In an indoor distribution board the 250 A main breaker must stand off its earthed steel mounting pan, so that its face comes just under an inner cover 88 mm above the pan. The breaker is 165 x 105 x 60 mm, with M4 fixings at 126 x 35 mm and live terminals at both short ends; from the point on the pan under its middle, M5 threads are at (±65, ±69), x being the long way, and the space is free to 90 mm on either side. The bracket must be earthed through the pan without a wire, and bear 60 N along x on the breaker's handle, 82 mm above the breaker's base; we need 1,200 a year.

The cover leaves 88 - 60 = 28 mm under the breaker. A bracket 27 mm high uses that and keeps 1 mm clear.

I fold it as a hat from 2 mm galvanised DX51D, laser cut and bent on the brake. The zinc is left bare, so the bracket is earthed by its screws to the pan.

The hat runs along x, the way the handle is thrown, so its two webs take the push in their own plane. 60 N at 27 + 82 = 109 mm above the pan, over 130 mm between screws, lifts one pair with only 50 N.

The crown is 112 mm wide and carries the breaker across its whole width. It is 150 mm long, though, and so stops 7.5 mm short of the breaker at each end: earthed steel keeps back from the live terminals.

Four 5.4 mm holes in the crown take M4 clinch nuts, so the breaker is screwed down from the front alone. The feet spread to 158 mm, which puts their 5.5 mm screw holes beside the breaker, open to a screwdriver.

The part in build123d (millimetres):

```python
"""Main riser. Hat bracket that brings the main breaker up to the inner cover. Origin: on the pan."""

from build123d import *

SHEET, BEND_R = 1.5, 1.5  # only folded()'s defaults; this part takes PLATE and PLATE_R
PLATE, PLATE_R = 2, 2
RISER_H, RISER_FOOT = 27, 24
RISER_SCREW_OUT = 14  # from a riser's web to the screws in its foot
MAIN_RISER_L, MAIN_RISER_W, MAIN_RISER_SCREW_PITCH = 150, 110, 130  # its earthed ends stand back under the breaker
PHASE_PITCH = 35
MAIN_FIXING = (126, PHASE_PITCH)
CLEARANCE = {3: 3.4, 4: 4.5, 5: 5.5, 6: 6.6, 8: 9}
CLINCH = {4: (5.4, 7.9, 2), 5: (6.4, 8.7, 2), 6: (8.7, 11, 4)}  # shank, body, high
SIDES = (-1, 1)


def folded(plane, corners, thick=SHEET, radius=BEND_R):
    """Section of a bent strip whose middle runs through the corners; radius is the inside one."""
    path = [Vector(corner) for corner in corners]
    ways = [(b - a).normalized() for a, b in zip(path, path[1:])]
    left, right, rounds = [], [], []
    for point, a, b in zip(path, [ways[0], *ways], [*ways, ways[-1]]):
        mitre = Vector(0, 0, 1).cross(a + b) * (thick / 2 / (1 + a.dot(b)))
        left.append(point + mitre)
        right.append(point - mitre)
        if turn := a.cross(b).Z:
            rounds += [(left[-1], radius + thick * (turn < 0)), (right[-1], radius + thick * (turn > 0))]
    with BuildSketch(plane) as section:
        Polygon(*right, *left[::-1], align=None)
        for corner, size in rounds:
            fillet(section.vertices().sort_by_distance(corner)[0], size)
    return section.sketch


def both_sides(half):
    """The corners of a symmetric section, from those of its right half."""
    return [(-u, v) for u, v in half[::-1]] + half


def grid(pitch, centre=(0, 0)):
    """The four corners of a rectangular hole pattern."""
    return [(centre[0] + i * pitch[0] / 2, centre[1] + j * pitch[1] / 2) for i in SIDES for j in SIDES]


MAIN_RISER_FEET = (MAIN_RISER_SCREW_PITCH, MAIN_RISER_W + 2 * RISER_SCREW_OUT)


def main_riser_line():
    web = MAIN_RISER_W / 2
    return both_sides([(web, RISER_H - PLATE / 2), (web, PLATE / 2), (web + RISER_FOOT, PLATE / 2)])


with BuildPart() as riser:
    extrude(folded(Plane.YZ, main_riser_line(), PLATE, PLATE_R), MAIN_RISER_L / 2, both=True)
    with Locations(grid(MAIN_FIXING)):
        Hole(CLINCH[4][0] / 2)
    with Locations(grid(MAIN_RISER_FEET)):
        Hole(CLEARANCE[5] / 2)

result = riser.part
```
